Under the nose of a 600 g line-following robot, two TCRT5000 reflective sensors must look down at a 15 mm tape. Design the piece that carries them and connects their wires. It hangs from two M3 posts, 14 mm apart across the car, which end 17 mm above the floor. Measured from the point midway between the posts, the sensors sit 11 mm ahead and 12 mm to each side. Each is 10.2 by 5.8 mm and 7 mm high, with four leads at 5.5 by 2.54 mm, two clips, 1.4 mm wide and 1 mm thick, with a gap of 3.8 mm between them, and a locating peg. An M4 skid, 8.8 mm high with its washer, sits on the centre line, 16 mm ahead, and takes about 3 N when the car brakes hard. Each sensor has three thin wires from above. The sensors should end 8 to 9 mm above the floor. Volume: 2,000 a year, indoors.

The sensors have to be held and wired at once, so a 1.6 mm FR4 board does both. Hung from the posts at 17 mm, with sensors 7 mm high, it puts their faces 17 - 1.6 - 7 = 8.4 mm above the floor.

The board is 42 by 27 mm with 2 mm corners. Each sensor gets four 1.0 mm lead holes, two 2.5 mm clip holes and a peg hole. The peg lets it in one way round only. The clips take the pull, so the solder does not hold the sensor alone.

The skid's 4.3 mm hole lies between the sensors and ahead of them, and the skid ends 8.8 - 7 = 1.8 mm lower than they do, so it meets the floor first when the nose dips. Its 3 N acts 16 mm from the posts, a moment of 48 N mm. Across the line of post and wire holes that is about 4 MPa. The two rows of three wire holes sit outside the posts, near the rear edge.

The model, in CadQuery:

```python
"""Sensor bar, drawn upside down: the posts meet it at z = 0, the sensors at z = PCB. The nose points to -y.

The origin is the middle of the board, 8.5 mm ahead of the point midway between the posts.
BAR_Y and the places of posts, sensors, wires and skid are measured on the robot, from under its axle.
"""

import cadquery as cq

PITCH = 2.54
PIN_HOLE = 1.0
PCB = 1.6
M3_CLEAR = 3.2
M4_CLEAR = 4.3
BAR_Y, BAR_L, BAR_W, BAR_POST_AT, SENSOR_AT, BAR_WIRE_AT = -31.5, 42, 27, (7, -23), (12, -34), (16, -23)
SENSOR_PINS = (5.5, PITCH)
SENSOR_CLIP_PITCH = 3.8
SENSOR_CLIP_HOLE = 2.5
SENSOR_PEG_AT = (-4.65, -2.45)
SKID_AT = (0, -39)
SIDES = (-1, 1)


def pair(at):
    """A place and its mirror image, the robot's right first."""
    return [(side * at[0], at[1]) for side in SIDES]


def row(count, x=0, y=0):
    """Places in a row along x, PITCH apart; here the wire holes."""
    return [(x + (k - (count - 1) / 2) * PITCH, y) for k in range(count)]


def on_bar(at):
    """A place of the robot on the sensor bar, which hangs face down."""
    return -at[0], at[1] - BAR_Y


bar = (
    cq.Workplane("XY")
    .box(BAR_L, BAR_W, PCB, centered=(True, True, False))
    .edges("|Z")
    .fillet(2)
    .faces(">Z")
    .workplane(origin=(0, 0, PCB))
    .pushPoints([on_bar(at) for at in pair(BAR_POST_AT)])
    .hole(M3_CLEAR)
    .pushPoints([on_bar(SKID_AT)])
    .hole(M4_CLEAR)
    .pushPoints([place for at in pair(BAR_WIRE_AT) for place in row(3, *on_bar(at))])
    .hole(PIN_HOLE)
)

for x, y in map(on_bar, pair(SENSOR_AT)):  # leads, locating peg and clips of the TCRT5000
    bar = (
        bar.faces(">Z")
        .workplane(origin=(x, y, PCB))
        .rarray(*SENSOR_PINS, 2, 2)
        .hole(PIN_HOLE)
        .pushPoints([SENSOR_PEG_AT])
        .hole(PIN_HOLE)
        .pushPoints([(0, side * SENSOR_CLIP_PITCH / 2) for side in SIDES])
        .hole(SENSOR_CLIP_HOLE)
    )

result = bar
```
